Needed: the metal wall of a sealed thyristor case, at anode voltage, 50,000 a year. Datum: the plane on which it is welded down.

- Seat: steel ring, 26 mm outside, with a weld ridge 0.2 mm wide at 25.4 mm diameter. A 21.6 mm collar inside reaches 0.9 mm above the datum and locates the shell.
- A 27 mm spanner must pass over it.
- Live parts inside reach 7.7 mm from the axis and 8.8 mm up; keep 3 mm sideways.
- The top is closed by glass 6 mm thick (9 ppm/K), fused in at 980 °C, its underside at least 9 mm up. The shell must hold it in compression.
- Terminals in the glass reach 4.35 mm from the axis; at least 6 mm of glass surface from them to the shell.
- Height at most 18 mm.
- Gas-tight for 20 years.

To squeeze the glass, the wall must shrink more than 9 ppm/K. Plain drawing steel, at 12 to 13, does so and also welds to the ring. After fusing it is soft and yields near 180 MPa, so a 1 mm wall presses with 180 × 1/10.9 = 17 MPa.

I deep draw a flanged cup, 23.8 mm outside and 17.8 mm high, then cut off its bottom level at 15.9 mm. The glass's underside lies 9.9 mm up. The 26.4 mm flange passes inside the spanner, and its flat underside starts at 24.8 mm, so the whole ridge bears.

The start of the drawn corner stays at the top and would turn inwards. Boring the last 1.1 mm to a cone, from 21.8 to 22.4 mm, removes that lip and leaves 6.85 mm of glass to the nearest terminal.

The flange's inner radius flares past the collar, so location is only good to about 0.2 mm a side.

The part in CadQuery (millimetres):

```python
"""Cap shell."""

import math

import cadquery as cq

CAP_D, CAP_H, CAP_T, FLANGE_D, FLANGE_R = 23.8, 15.9, 1, 26.4, 0.5
FLANGE_EDGE_R = 0.2
RIM_R, RIM_H, MOUTH_D = 2, 1.1, 22.4  # the rim keeps the start of the drawn corner; its mouth is bored to a cone
CAP_BORE = CAP_D - 2 * CAP_T

outer, inner = CAP_D / 2, CAP_BORE / 2
bend_r = FLANGE_R + CAP_T
rim_outer = inner - RIM_R + math.sqrt((RIM_R + CAP_T) ** 2 - RIM_H**2)

shell = (
    cq.Workplane("XZ")
    # inside: mouth, bore and flange face
    .moveTo(MOUTH_D / 2, CAP_H)
    .lineTo(inner, CAP_H - RIM_H)
    .lineTo(inner, bend_r)
    .tangentArcPoint((inner + bend_r, 0), relative=False)
    .lineTo(FLANGE_D / 2, 0)
    # outside: flange edge, wall and rim
    .lineTo(FLANGE_D / 2, CAP_T - FLANGE_EDGE_R)
    .tangentArcPoint((FLANGE_D / 2 - FLANGE_EDGE_R, CAP_T), relative=False)
    .lineTo(outer + FLANGE_R, CAP_T)
    .tangentArcPoint((outer, CAP_T + FLANGE_R), relative=False)
    .lineTo(outer, CAP_H - RIM_H)
    .tangentArcPoint((rim_outer, CAP_H), relative=False)
    .close()
    .revolve(360, (0, 0, 0), (0, 1, 0))
)

result = shell
```
